- Needed: 60 a year, for the lockable equipment box of an outdoor robot.
- Job: catch the lower shoot bolt of the left door, so that the door can't be pulled open.
- Datum: where the bolt's axis meets the top of the aluminium box floor. The axis leans 3.3 degrees away from the door going up.
- Bolt: 8 mm steel with a 2 mm chamfer. Shot, its tip is 2.8 mm above the floor; drawn, 27 mm.
- Room: 22 mm from the axis toward the door, where a seal begins. Fittings on the door pass 26 mm above the floor.
- The floor may not be drilled here, and equipment is slid in over this place.
- Load: 250 N on the bolt, toward the door, when someone pulls at it.
- Grit may fall in.

A low block with a hole does the job, bonded to the floor because no screws are allowed. I print it in ASA, which stands heat and weather. It is 38 mm deep, 50 wide and 12.5 high, so the drawn bolt and the door's fittings pass over it and equipment slides across.

The hole is 8.6 mm, which leaves 0.3 mm round the bolt, and follows its 3.3 degree lean. It runs right through to the floor, so grit has to build up almost 3 mm before it stops the bolt.

The bolt goes in by 9.7 mm, of which 7.7 are full diameter. At 250 N the plastic is pressed with 250 / (8 x 7.7) = 4 MPa. Toward the door 9 mm of material stand in front of the hole, still inside the seal. The glued face of about 1,800 mm² sees 0.14 MPa in shear. The bolt pulls about 9 mm above it, which adds 250 x 9 / (50 x 38² / 6) = 0.19 MPa of lift at the edge away from the door, so the wide foot is there for the bond.

The model, in CadQuery:

```python
"""Sill keeper, drawn where it stands in the robot: x forward, y left, z up.

The brief's datum lies at (-505.1, 0, 511.5), and the door is toward -x.
"""

import math
import cadquery as cq


def sin(angle):
    return math.sin(math.radians(angle))


def cos(angle):
    return math.cos(math.radians(angle))


def tan(angle):
    return math.tan(math.radians(angle))


WALL = 3
GLUE_GAP = 3  # elastic polyurethane wherever a long plastic shell meets aluminium: 40 K shear it by 30%
RIM_TOP = 500
DECK_Z = RIM_TOP - WALL - GLUE_GAP
BOX_Z, BOX_REAR, BOX_Y = 503, -533, 342
BOX_END_R, BOX_REAR_R = 1050, 78
REAR_LEAN, SIDE_LEAN = 3, 2.5
DOOR_Z = 527
DOOR_TOP = 1016
DOOR_GAP = 3
FLOOR_T = 2.5
CUSHION_T = 15

FLOOR_Z = DECK_Z + CUSHION_T + FLOOR_T

# The bowed rear narrows upward, so its middle seam leans a little more than REAR_LEAN
REAR_ANGLE = math.degrees(math.asin((BOX_Y - BOX_REAR_R) / (BOX_END_R - BOX_REAR_R)))
SEAM_LEAN = math.degrees(math.atan(tan(REAR_LEAN) + tan(SIDE_LEAN) * tan(REAR_ANGLE / 2)))
DOOR_MIDDLE_Z = (DOOR_Z + DOOR_TOP) / 2
DOOR_MIDDLE_X = BOX_REAR + (DOOR_MIDDLE_Z - BOX_Z) * tan(SEAM_LEAN)

POST_W = 15
POST_FACE = 2 * WALL + 0.4
POST_BACK = POST_FACE + POST_W
BOLT_D = 8
BOLT_TIP = 256
BOLT_H = 12
BOLT_DEPTH = POST_BACK + BOLT_H / 2
KEEPER_Z = DOOR_Z - DOOR_GAP
KEEPER_DEPTH = (12, 50)

# Down along the bolt, parallel to the seam
BOLT_AXIS = cq.Plane(
    origin=(
        DOOR_MIDDLE_X + BOLT_DEPTH * cos(SEAM_LEAN),
        0,
        DOOR_MIDDLE_Z - BOLT_DEPTH * sin(SEAM_LEAN),
    ),
    xDir=(0, 1, 0),
    normal=(-sin(SEAM_LEAN), 0, -cos(SEAM_LEAN)),
)


def behind_doors(z, depth):
    """x of a place about so deep behind the doors' middle seam; the seam leans a little more than REAR_LEAN, so at the sill it comes out 1.5 mm deeper."""
    return DOOR_MIDDLE_X + (z - DOOR_MIDDLE_Z) * tan(REAR_LEAN) + depth


x0, x1 = [behind_doors(KEEPER_Z, depth) for depth in KEEPER_DEPTH]

bolt_hole = cq.Workplane(BOLT_AXIS).circle((BOLT_D + 0.6) / 2).extrude(BOLT_TIP + 6)

result = (
    cq.Workplane("XY", origin=((x0 + x1) / 2, 0, FLOOR_Z))
    .rect(x1 - x0, 50)
    .extrude(KEEPER_Z - FLOOR_Z)
    .edges("|Z")
    .fillet(3)
    .cut(bolt_hole)
)
```
